In a toy robot, this lever carries the swing of one thigh, ±8°, up to a rocker and an arm. The hip axis is the datum. The lever turns on a 6.4 mm spigot of the thigh, in a gap 3.15 mm wide. Two pegs of the thigh, 25 mm below the axis and 2.04 mm apart, drive it. The rocker's 4 mm ball sits 35 mm above the axis. The arm's crank pin, 3.9 to 4 mm thick, moves between 56 and 57.7 mm from it along the lever. About 23 mm up, the lever passes a slot in the torso floor, 3.2 mm wide and reaching 9.55 mm to each side. If both thighs are forced the same way, the ball stands still. The thigh must still turn its 8° at no more than 0.8 N m, and spring back. Yearly need: 200,000.

The lever must be stiff above the hip and soft below it. Acetal does both in one flat moulding 3 mm thick, and it slides well on spigot, ball and pin.

**Spring.** The tail between the pegs tapers from 3.6 to 2 mm. At 8° its end moves 25 × tan 8° = 3.5 mm. An even bar 2.8 mm thick with 18.5 mm free would strain 3 × 3.5 × 1.4 / 18.5² = 4.3%. The taper lowers that, and acetal yields at about 8%. ABS would stay bent. I estimate 0.5 N m, to be tested. Radii of 1.5 mm ease the root.

**Ball window.** It is 4.2 mm wide for little play, and 5.2 mm high because the ball climbs as the lever tilts.

**Fork.** Its slot is 4.2 mm wide and open at the top, so the arm's pin drops in. The prongs end at 61 mm, above the pin's highest position.

**Body.** It is 12 mm wide up to 25 mm, which just fits the floor slot at full swing.

CAD program (FreeCAD, mm):

```python
"""Hip lever. Its tail is the overload spring: at about 0.5 N m the thigh has gone to its stop, and the rocker's ball bears 15 N."""

import math

import FreeCAD as App
import Part
from FreeCAD import Vector

HIP_Z = 133
SHOULDER_Z = 219


def whole(half):
    """An outline from its half at u >= 0."""
    return half + [(-u, v) for u, v in half[::-1] if u]


LEVER_THICK = 3
SHOULDER_CRANK = 30
LEVER_HALF, LEVER_SPIGOT, ROCKER_Z = 6, 6.4, 168
TAIL_LONG = 25
TAIL_ROOT = 3.6
TAIL_END = 2
BALL_D, FORK_END = 4, 61

pin = SHOULDER_Z - SHOULDER_CRANK - HIP_Z
bottom = -LEVER_THICK / 2


def line(points):
    """Straight edges through the points, on the lever's lower face."""
    points = [Vector(u, v, bottom) for u, v in points]
    return [Part.LineSegment(a, b).toShape() for a, b in zip(points, points[1:])]


def arc(*points):
    """An arc through three points, on the lever's lower face."""
    return Part.Arc(*[Vector(u, v, bottom) for u, v in points]).toShape()


def plate(edges):
    """A closed outline, its edges in order, extruded to the lever's thickness."""
    return Part.Face(Part.Wire(edges)).extrude(Vector(0, 0, LEVER_THICK))


# where the tail's flank meets the round of the hub
slope = (TAIL_ROOT - TAIL_END) / 2 / (TAIL_LONG - 2 - 5)
u0 = TAIL_ROOT / 2 + 5 * slope
root_v = (-u0 * slope - math.sqrt(LEVER_HALF**2 * (1 + slope**2) - u0**2)) / (1 + slope**2)
root_u = u0 + slope * root_v

arm = line(whole([(LEVER_HALF, 0), (LEVER_HALF, 25), (4.8, 45), (4.6, FORK_END)]))
tail = line(whole([(root_u, root_v), (TAIL_END / 2, 2 - TAIL_LONG), (TAIL_END / 2, -TAIL_LONG - 2)])[::-1])
mid = LEVER_HALF * math.sqrt(0.5)
hub_left = arc((-LEVER_HALF, 0), (-mid, -mid), (-root_u, root_v))
hub_right = arc((root_u, root_v), (mid, -mid), (LEVER_HALF, 0))
lever = plate(arm + [hub_left] + tail + [hub_right])

roots = [
    e for e in lever.Edges
    if abs(e.CenterOfMass.z) < 1e-3
    and abs(abs(e.CenterOfMass.x) - root_u) < 1e-3
    and abs(e.CenterOfMass.y - root_v) < 1e-3
]
lever = lever.makeFillet(1.5, roots)

spigot = Part.makeCylinder((LEVER_SPIGOT + 0.1) / 2, LEVER_THICK, Vector(0, 0, bottom))

pocket_w, pocket_h = BALL_D + 0.2, BALL_D + 1.2
pocket = Part.makeBox(
    pocket_w, pocket_h, LEVER_THICK,
    Vector(-pocket_w / 2, ROCKER_Z - HIP_Z + 0.2 - pocket_h / 2, bottom),
)
pocket = pocket.makeFillet(1, [e for e in pocket.Edges if abs(e.CenterOfMass.z) < 1e-3])

slot_r = 4.2 / 2
slot_low, slot_high = pin + 4.5 - 5, pin + 4.5 + 5
slot = plate(
    line([(slot_r, slot_low), (slot_r, slot_high), (-slot_r, slot_high), (-slot_r, slot_low)])
    + [arc((-slot_r, slot_low), (0, slot_low - slot_r), (slot_r, slot_low))]
)

result = lever.cut(spigot).cut(pocket).cut(slot)
Part.show(result)
```
